This part carries the electrics on the picking cart's chassis. Datum: the cart's middle (x) and the near axle (y).

It lies on two side tubes, 30 mm wide at x ±180, and on the tube across their far end, between y 75 and 1,060. Another tube, 30 mm wide, crosses between them under the sheet at y 790. M8 bolts go down through the tubes at x ±180, y 145, 300 and 740. Posts 30 mm square stand at x ±180, y 460 and 860.

On it stand:
- arm controller, 7.5 kg, 255 mm long in y: M4 from below at x 0, y 101.5 and 332.5
- computer, 4.2 kg, 90 mm long in y: M4 from below at x ±125, y 395
- electrics box, 5 kg: M5 from above at x ±159, y 545 and 815
- scanner: M5 from below at x ±28, y 1,000

Leads pass down through 36 mm grommets at (−60, 480) and (128, 878). The air is humid. Our tumbler takes 300 mm. Ten a year.

Everything stands on one level, so a flat sheet does the job without a bend. It is 2 mm mild steel, laser-cut and powder coated against the damp.

The computer is the worst load, because it is narrow. Its 41 N, spread over the 330 mm between the tubes and carried by a strip 90 mm wide, makes the sheet sag about 1.5 mm. The stress is 28 N/mm², far below the steel's yield of 235, so 2 mm will do. The controller's 74 N has a strip 255 mm wide, and makes the sheet sag about 1 mm.

The sheet measures 390 × 981 mm and keeps 2 mm clear at each end. Notches 32 mm deep and 34 wide leave 2 mm round each post, so the posts stand on the tubes and not on the sheet.

The box is screwed from above, and 2 mm of sheet would hold only two and a half turns of M5. Its four holes are therefore 6.4 mm, for clinch nuts pressed in from below. The other units have their own threads and need only clearance holes.

It is too long for the tumbler, so its edges get a light chamfer on the router, because powder coat runs thin on a sharp edge. The chamfer is 0.3 mm, on all edges but those of the four 6.4 mm holes, whose full rim the clinch nuts need. For the coat's sake, the notches' outer corners are also rounded, to 2 mm.

The model, in build123d:

```python
"""Tray."""

from collections import namedtuple
from build123d import *

BAR = 30
FRAME_X = 180
FRONT = 45
REAR = 1060
TUBE_W = 30
POSTS_Y = (FRONT + BAR / 2, 460, 860)
SHEET_T = 2
EDGE_BREAK = 0.3  # the chamfer on all edges but those of the clinch nuts' holes
BOX_BOLTS_Y = (145, 300)
TRAY_BOLT_Y = 740
TRAY_PASSAGE = (-60, 480)
GROMMET_D = 36
SCANNER_SCREWS = 56
FAR_SCANNER_Y = 1000
CASE_Y = 680
CASE_LUG = (30, 18, 4)
CASE_LUG_SCREWS = (318, 270)
UNIT_FOOT = (11, 3)
CLINCH = (8.7, 2, 6.4, 0.9)
UNITS = {  # the middle of each, and its size; all but the first two stand in the electrics box
    "Arm controller": ([(0, 217)], (300, 255, 170)), "Vision computer": ([(0, 395)], (300, 90, 185)),
    "Contactor": ([(-105, 610), (-40, 610)], (55, 80, 70)), "Safety relay": ([(25, 610)], (45, 115, 110)), "Converter": ([(100, 610)], (70, 110, 40)),
    "Terminal block": ([(-62, 750)], (150, 60, 30)), "Motor driver": ([(82, 750)], (110, 80, 35)), "Charging fuse": ([(-96, 688)], (46, 36, 40))}
BOXED = list(UNITS)[2:]
CLEAR = {2: 2.4, 2.5: 2.9, 3: 3.4, 4: 4.5, 5: 5.5, 6: 6.6, 8: 9, 10: 11}
UP, DOWN = (0, 0, 1), (0, 0, -1)
Bore = namedtuple("Bore", "at along d depth thread sink reamed fine", defaults=(0, 0, False, 0))
FRAME_W = 2 * FRAME_X + BAR
SIDE_FROM = FRONT + TUBE_W


def unit_screws(name):
    """A unit's two screw holes, from its middle: through its feet if it is boxed, else tapped from below; the controller's lie before and behind the battery box, which hangs under the tray from y 120 to 324."""
    width, depth, _ = UNITS[name][1]
    if name in BOXED:
        return [Bore((side * (width / 2 - 12), side * (depth + UNIT_FOOT[0]) / 2, UNIT_FOOT[1]), DOWN, CLEAR[4], UNIT_FOOT[1]) for side in (-1, 1)]
    reach = (width / 2 - 25, 0) if width > 1.3 * depth else (0, depth / 2 - 12)
    return [Bore((side * reach[0], side * reach[1], 0), UP, 4, 8, 8) for side in (-1, 1)]


def unit_holes(names):
    return [(x + hole.at[0], y + hole.at[1]) for name in names for x, y in UNITS[name][0] for hole in unit_screws(name)]


TRAY_BOLTS = [(side * FRAME_X, y) for side in (-1, 1) for y in (*BOX_BOLTS_Y, TRAY_BOLT_Y)]
MOTOR_PASSAGE = (128, 878)
CASE_LUG_HOLES = [Bore((x * CASE_LUG_SCREWS[0] / 2, y * CASE_LUG_SCREWS[1] / 2, CASE_LUG[2]), DOWN, CLEAR[5], CASE_LUG[2]) for x in (-1, 1) for y in (-1, 1)]

with BuildPart() as tray:
    with BuildSketch() as face:
        with Locations((0, SIDE_FROM + 2)):
            RectangleRounded(FRAME_W, REAR - SIDE_FROM - 4, 3, align=(Align.CENTER, Align.MIN))
        with Locations(*[(side * FRAME_W / 2, y) for side in (-1, 1) for y in POSTS_Y[1:]]):
            RectangleRounded(2 * BAR + 4, BAR + 4, 2, mode=Mode.SUBTRACT)
        # The notches' outer corners
        fillet([v for v in face.vertices() if abs(v.X) > FRAME_W / 2 - 0.01 and POSTS_Y[1] - BAR < v.Y < POSTS_Y[2] + BAR], 2)
        with Locations(*TRAY_BOLTS):
            Circle(CLEAR[8] / 2, mode=Mode.SUBTRACT)
        with Locations(TRAY_PASSAGE, MOTOR_PASSAGE):
            Circle(GROMMET_D / 2, mode=Mode.SUBTRACT)
        with Locations(*unit_holes(name for name in UNITS if name not in BOXED)):
            Circle(CLEAR[4] / 2, mode=Mode.SUBTRACT)
        with Locations(*[(side * SCANNER_SCREWS / 2, FAR_SCANNER_Y) for side in (-1, 1)]):
            Circle(CLEAR[5] / 2, mode=Mode.SUBTRACT)
    extrude(amount=SHEET_T)
    chamfer([edge for face in tray.faces().filter_by(Axis.Z) for edge in face.edges()], EDGE_BREAK)
    with Locations(*[(hole.at[0], CASE_Y + hole.at[1]) for hole in CASE_LUG_HOLES]):  # cut after the chamfer, so that the clinch nuts have a full rim
        Hole(CLINCH[2] / 2)

result = tray.part
```
